Each side of a robot's forearm has a belt drive that needs a splash-proof cover. One design must fit both sides: 600 a year.

Datum: the wrist axis, x forward, y up, heights from the gasket's top. The rim follows radius 40 about the datum and 28 about (-276, 0). Above, it runs over radius 750 about (-125, -699) and 100 about (-218, -49); below, the same mirrored. M3 threads in the forearm lie at (-24, ±39), (-134, ±45.5) and (-298, 0).

Pulleys stand 11.2 mm high at x 0, up to 45 mm across. On one side another stands at x -166.5, on the other at -232.5, each 41 across and 12.2 high. The belts' outer edges reach 10.7.

Outside, a hose clamp needs two M4 threads at (-46, ±10.5), and customers' accessories two more at (-271, ±10.5). Allow 20 N of hose pull. It is wiped daily, in public view.

The rim is the same above and below the forearm's axis, so a cover symmetrical about that line fits either side, and one pattern makes both. At 600 a year that pattern is for sand casting, in A356, painted white.

The dome is 18 mm high outside and 14.5 inside, a wall of 3.5 mm at the top. The tallest pulleys clear it by 2.3 mm. That is close, but it keeps the forearm slim.

The wall is too thin for M4 threads, so four small bosses hang down to 10.5 mm above the rim. They lie between the belt's two runs or behind the rear pulley, and touch neither. They give 6 mm or more of thread. The threads go right through, so unused ones must be plugged against splashes.

Five cover screws sit in 9 mm counterbores on seats 6.5 mm above the rim, in bosses that widen toward the dome.

The model, in build123d:

```python
"""Forearm cover."""

import math
from functools import cache
from typing import NamedTuple
from build123d import *

gasket_gap = 0.8
pitch = {3: 0.5, 4: 0.7, 5: 0.8, 6: 1, 8: 1.25, 10: 1.5, 12: 1.75}
clear = {3: 3.4, 4: 4.5, 5: 5.5, 6: 6.6, 8: 9, 10: 11}
TOP = Plane.XY
REAR = Plane((0, 0, 0), x_dir=(0, -1, 0), z_dir=(-1, 0, 0))
panel_x = 280.5
panel_z = 100
fore_cover_round = [(0, 0, 40), (-125, -699, 750), (-218, -49, 100), (-276, 0, 28), (-218, 49, 100), (-125, 699, 750)]
fore_dome = [(0, 0), (0.7, 4.5), (2.7, 9), (6.5, 13), (12, 16), (18.5, 17.5), (26, 18)]
fore_dome_room = [(3.4, -1), (4, 3.6), (5.6, 7), (8.5, 10.1), (13.2, 12.7), (19.2, 14), (26, 14.5)]
fore_spots, fore_screw_seat = [(x, k * z) for x, z in ((-24, 39), (-134, 45.5)) for k in (1, -1)] + [(-298, 0)], 6.5
fore_sink = 9
mount_z = {-271: 16.5, -46: 17}  # accessory holes in the cover: where, and the height of their seats
mount_spots = [(x, z) for x in mount_z for z in (10.5, -10.5)]


class Holes(NamedTuple):
    """Holes of one size. kind: drill, tap, ream or sink (flat floor); a blind one ends in the drill's point."""

    name: str
    kind: str
    spots: list
    d: float
    top: float
    floor: float
    blind: bool = False

    @property
    def drill(self):
        return {"tap": round(self.d - pitch.get(self.d, 0), 1), "ream": self.d - 0.2}.get(self.kind, self.d)

    @property
    def drilled_to(self):
        return self.floor - {"tap": 2 * pitch.get(self.d, 0), "ream": 1}.get(self.kind, 0)

    @property
    def point(self):
        return self.drill / 2 * math.tan(math.radians(20))

    def solids(self):
        r = self.d / 2
        end = [(0, self.drilled_to - self.point), (self.drill / 2, self.drilled_to), (self.drill / 2, self.floor)] if self.blind else [(0, self.floor)]
        hole = spun(list(dict.fromkeys([*end, (r, self.floor), (r, self.top), (0, self.top)])))
        return [Pos(*spot) * hole for spot in self.spots]


def machine(cuts):
    """Takes the features of each side off the part that is being built."""
    for side, features in cuts:
        for feature in features:
            add([side * solid for solid in feature.solids()], mode=Mode.SUBTRACT)


def spun(points):
    """A solid of revolution about z, from (radius, z)."""
    return Solid.revolve(Face(Wire.make_polygon([(r, 0, z) for r, z in points])), 360, Axis.Z)


def rod(d, z0, z1, at=(0, 0), top_d=None):
    return Pos(*at) * spun([(0, z0), (d / 2, z0), ((top_d or d) / 2, z1), (0, z1)])


def tangents(circles, inset=0.0):
    """The straight runs of a line that is stretched anticlockwise over circles (x, y, r); a negative r is a hollow."""
    rounds, runs = [(Vector(x, y), r - inset) for x, y, r in circles], []
    for (a, p), (b, q) in zip(rounds, rounds[1:] + rounds[:1]):
        out = (b - a).normalized().rotate(Axis.Z, -math.degrees(math.acos((p - q) / (b - a).length)))
        runs.append((a + out * p, b + out * q))
    return runs


def outline(circles, inset=0.0, z=0.0):
    runs, edges = tangents(circles, inset), []
    for (a, b), (c, _) in zip(runs, runs[1:] + runs[:1]):
        edges += [Edge.make_line(a, b), Edge.make_tangent_arc(b, b - a, c)]
    return Pos(0, 0, z) * Wire(edges)


def swept(circles, rows, ruled=False):
    """A solid through one outline, drawn in by (inset, height)."""
    return Solid.make_loft([outline(circles, inset, z) for inset, z in rows], ruled or len(rows) == 2)


def cover_cuts(spots, m, seat, high, sink_d):
    return [Holes("cover screws", "drill", spots, clear[m], seat, 0), Holes("screw heads", "sink", spots, sink_d, high, seat)]


fore_cover_cuts = [(TOP, [
    *cover_cuts(fore_spots, 3, fore_screw_seat, fore_dome[-1][1], fore_sink),
    *[Holes("accessory seats", "sink", [spot for spot in mount_spots if spot[0] == x], 9, fore_dome[-1][1] + 1, z) for x, z in mount_z.items()],
    Holes("accessory holes", "tap", mount_spots, 4, fore_dome[-1][1], 9.5)])]


@cache
def fore_cover_forms():
    bosses = [rod(11.5, -2, 16, spot, 14.5) for spot in fore_spots] + [rod(9, 10.5, 16, spot, 10) for spot in mount_spots]
    return swept(fore_cover_round, fore_dome), swept(fore_cover_round, fore_dome_room) - bosses


@cache
def make_forearm_cover():
    with BuildPart() as part:
        skin, room = fore_cover_forms()
        add(skin)
        add(room, mode=Mode.SUBTRACT)
        machine(fore_cover_cuts)
    return part.part


panel_thick = 4
plug_at = (27, 0)
plug_depth = 24
earth_at = (-2, -20)
release_at = (-37, -20)
board_at = (-21, 30)
cell_spots = [(-35, -48), (-8, -48)]
board_thick = 1.6
board_lift = 8
cell_floor = -34
board_plugs = {"J1": (9, 26), "J2": (-13, 26), "J3": (-13, -7), "BT1": (-12, -26), "BT2": (0, -26), "J4": (11, -16)}  # pin 1 of each header
base_at = Location()


def on(frame, side=TOP, z=0, at=(0, 0), turn=0):
    """A place on one side of a link, with its z outward."""
    return frame * side.location * Pos(*at, z) * Rot(0, 0, turn)


def spot_of(frame, *point):
    return [round(v, 3) for v in (frame * Pos(*point)).position]


def way_of(frame, way=(0, 0, 1)):
    return [round(v, 5) for v in ((frame * Pos(*way)).position - frame.position).normalized()]


UP, DOWN = (0, 0, 1), (0, 0, -1)
panel_in = on(base_at, REAR, panel_x + gasket_gap, (0, panel_z))


def bent(*stations):
    """The stations, and one more in the middle of each round bend between them."""
    run = [stations[0]]
    for before, after in zip(stations, stations[1:]):
        body, a, p, b, q = after[0], *map(Vector, before[1:] + after[1:])
        turn = p.get_angle(q)
        reach = (b - a).length / math.cos(math.radians(turn / 4)) ** 2
        middle, way = (a + b) / 2 + (p - q) * reach / 8, (b - a) * 1.5 - (p + q) * reach / 4
        run += [[body, spot_of(base_at, *middle), way_of(base_at, way)]] * (turn > 40) + [after]
    return run


def cable(d, finish, *through):
    cables.append({"d": d, "finish": finish, "through": bent(*through)})


cables = []


def behind_panel(x, y, depth, heading):
    return ["base", spot_of(panel_in, x, y, -depth), way_of(panel_in, heading)]


def header(reference):
    x, y = board_plugs[reference]
    return board_at[0] - x - 1.25, board_at[1] + y, board_lift + board_thick + 6


pin_x, pin_z, holder_z = plug_at[0] - 12, plug_depth - panel_thick, 4 - cell_floor - panel_thick
for d, finish, start, end, bow in (
        (2.5, "grey rubber", (pin_x + 16, 38, pin_z), header("J1"), 34), (3.5, "grey rubber", (pin_x, 22, pin_z), header("J3"), 31), (2.5, "grey rubber", (pin_x, 10, pin_z), header("J4"), 34),
        (3.5, "grey rubber", (*release_at, 20 - panel_thick), header("J2"), 46),
        (2, "red plastic", (*cell_spots[1], holder_z), header("BT1"), 48), (2, "red plastic", (*cell_spots[0], holder_z), header("BT2"), 51),
        (2.5, "green plastic", (plug_at[0] + 4, -8, pin_z), (*earth_at, 5.5), 31)):
    across = Vector(*end[:2]) - Vector(*start[:2])
    cable(d, finish, behind_panel(*start, DOWN), behind_panel(start[0] + across.X / 2, start[1] + across.Y / 2, bow, tuple(across)), behind_panel(*end, UP))

result = make_forearm_cover()
```
